Pressing a heat sink onto a bare chip die with 10 to 40 N is this part's job, even when the stack of parts varies by 0.8 mm either way. It bears on the floor of a channel 7.2 mm wide and 34.25 mm long, 4.65 mm above the circuit board, and holds on to the 1.57 mm thick board through two round-ended slots, 3.8 mm across the channel by 3.2 mm along it, centred 19.3 mm either side of the die's centre. It goes on from above by hand, comes off with a simple tool from the same side, has 14.47 mm of room above the board and 2.67 mm below, and sits in air of up to 55 °C; the yearly need is 100,000.

A variation of 0.8 mm calls for a soft spring with long travel, so the strip is M-shaped. Fitted, its arms rise at 26° from a flat seat to about 10.8 mm above the board, and the legs drop from there.

The strip is 420 stainless, 0.4 x 6.4 mm. The force is an estimated 24 N, still to be tested. Each arm then carries 12 N at 12 mm, which is 840 MPa in bending. Soft strip would yield, so it is formed soft, with 0.6 mm inside radii, and hardened afterwards.

The model shows the clip free, as it is formed, with its arms at 36°. A clip formed to the fitted 26° would press with nothing, against the 10 N needed. The extra 10° lifts the hooks by 2.2 mm, and at about 0.19 mm/N each arm then takes about 12 N to pull down. Set free on the heat sink, the clip stands about 12.8 mm above the board, within the 14.47 mm. The force test must settle the angle.

Each leg narrows to a 2.7 mm tongue to enter its slot. A small step sets the tongue against the slot's inner wall. Fitted, the hook laps 1.5 mm under the board and reaches 1.3 mm below it. Its tip is pointed to 1.4 mm to pass the slot's round end, and its slope, 30° free and 40° fitted, spreads the leg as it is pushed in. A 2.5 mm square window in each leg takes the tool for removal.

The model, in OpenSCAD:

```openscad
// Spring clip, free, as it is formed; fitted, its arms are pulled down. z = 0 on the channel's floor, 4.65 above the board.

$fn = 96;
eps = 0.01;

BOARD_T = 1.57;
CLIP_SLOT = [3.8, 3.2];  // plated slots either side of the controller
CLIP_SLOT_Y = 19.3;
BALL_H = 0.5;
SUBSTRATE_T = 1.2;
DIE_T = 0.9;
PAD_T = 0.05;
CHIP_H = BALL_H + SUBSTRATE_T + DIE_T;
BASE_T = 2.0;
SINK_Z = CHIP_H + PAD_T;

// stainless spring strip, formed soft for these tight bends
CLIP_T = 0.4;
CLIP_W = 6.4;
CLIP_R = 0.6;

// fitted
SEAT_HALF = 4.2;
ARM_ANGLE = 26;
PEAK_Y = 16.8;
LEG_LEAN = 6;

FREE_ANGLE = 36;  // the arms as formed; pulled down to ARM_ANGLE, they press
LIFT = FREE_ANGLE - ARM_ANGLE;

CLIP_WINDOW = 2.5;
CLIP_WINDOW_R = 0.3;
CLIP_WINDOW_AT = 4.9;  // down the leg from the peak
SHOULDER_AT = 7.9;
TONGUE_AT = 9.4;
TONGUE_W = 2.7;

// over the board the tongue steps out, to lie on its slot's inner wall
KNEE_Z = 1.3;
KNEE_ANGLE = 32;
TONGUE_Y = 18.3;

// hook under the board, pointed to pass the slot
HOOK_LAP = 1.5;
HOOK_RISE = 40;
POINT_W = 1.4;
POINT_L = 1.0;
HOOK_Y = CLIP_SLOT_Y - CLIP_SLOT[1] / 2 - HOOK_LAP;
CLIP_Z = SINK_Z + BASE_T;


// Half of the fitted strip's middle line (y, z): seat, peak, the two bends of the step, heel, and the hook's tip under the board.
function clip_corners() =
    let (
        seat = [SEAT_HALF, CLIP_T / 2],
        peak = seat + [1, tan(ARM_ANGLE)] * (PEAK_Y - SEAT_HALF),
        knee = peak + [tan(LEG_LEAN), -1] * (peak.y + CLIP_Z - KNEE_Z),
        shin = knee + [1, -1 / tan(KNEE_ANGLE)] * (TONGUE_Y - knee.x),
        tip = [HOOK_Y, -CLIP_Z - BOARD_T] - [sin(HOOK_RISE), cos(HOOK_RISE)] * (CLIP_T / 2),
        heel = tip + [1, -tan(HOOK_RISE)] * (TONGUE_Y - tip.x)
    )
    [seat, peak, knee, shin, heel, tip];

// The same corners as formed: arm, leg and hook turned up together about the seat's end.
function free_corners() =
    let (corners = clip_corners(), seat = corners[0])
    [for (corner = corners)
        let (r = corner - seat)
        seat + [r.x * cos(LIFT) - r.y * sin(LIFT), r.x * sin(LIFT) + r.y * cos(LIFT)]];

function heading(a, b) = atan2(b.y - a.y, b.x - a.x);

// Unit vector to the left of a heading.
function left(angle) = [-sin(angle), cos(angle)];

// Arc of one face round corner b; side is 1 for the left face, -1 for the right.
function bend(a, b, c, side) =
    let (
        run = (b - a) / norm(b - a),
        from = heading(a, b),
        turn = atan2(cross(b - a, c - b), (b - a) * (c - b)),
        r = CLIP_R + CLIP_T / 2,
        setback = r * tan(abs(turn) / 2),
        centre = b - run * setback + left(from) * sign(turn) * r,
        steps = ceil($fn * abs(turn) / 360)
    )
    [for (i = [0:steps])
        centre + left(from + turn * i / steps) * (side * CLIP_T / 2 - sign(turn) * r)];

// One face of the strip, from the line's start to its end.
function face(line, side) =
    let (n = len(line) - 1, half = side * CLIP_T / 2)
    [
        line[0] + left(heading(line[0], line[1])) * half,
        for (i = [1:n - 1]) each bend(line[i - 1], line[i], line[i + 1], side),
        line[n] + left(heading(line[n - 1], line[n])) * half
    ];

// Outline of the strip round its middle line: out along one face, back along the other.
module strip_profile(line) {
    back = face(line, -1);
    polygon(concat(face(line, 1), [for (i = [len(back) - 1:-1:0]) back[i]]));
}


corners = free_corners();
seat = corners[0];
peak = corners[1];
heel = corners[4];
tip = corners[5];

// their y runs down the leg, and back from the hook's tip
module on_leg() {
    translate([0, peak.x, peak.y])
        rotate([LEG_LEAN + LIFT - 90, 0, 0])
            children();
}

module on_hook() {
    translate([0, tip.x, tip.y])
        rotate([LIFT - HOOK_RISE, 0, 0])
            children();
}

module window() {
    on_leg()
        translate([0, CLIP_WINDOW_AT, 0])
            linear_extrude(2 * CLIP_T, center = true)
                offset(r = CLIP_WINDOW_R)
                    offset(delta = -CLIP_WINDOW_R)
                        square(CLIP_WINDOW, center = true);
}

module shoulder() {
    end = norm(heel - peak) + 1;
    on_leg()
        linear_extrude(4 * HOOK_LAP, center = true)
            polygon([
                [CLIP_W / 2, SHOULDER_AT],
                [CLIP_W / 2 + eps, SHOULDER_AT],
                [CLIP_W / 2 + eps, end],
                [TONGUE_W / 2, end],
                [TONGUE_W / 2, TONGUE_AT]
            ]);
}

module point() {
    on_hook()
        linear_extrude(2 * CLIP_T, center = true)
            polygon([
                [POINT_W / 2, 0],
                [POINT_W / 2, -eps],
                [TONGUE_W / 2 + eps, -eps],
                [TONGUE_W / 2 + eps, POINT_L],
                [TONGUE_W / 2, POINT_L]
            ]);
}

module half_clip() {
    difference() {
        rotate([90, 0, 90])
            linear_extrude(CLIP_W, center = true)
                strip_profile(concat([[-eps, seat.y]], corners));
        window();
        for (m = [0, 1])
            mirror([m, 0, 0]) {
                shoulder();
                point();
            }
    }
}

union() {
    half_clip();
    mirror([0, 1, 0]) half_clip();
}
```
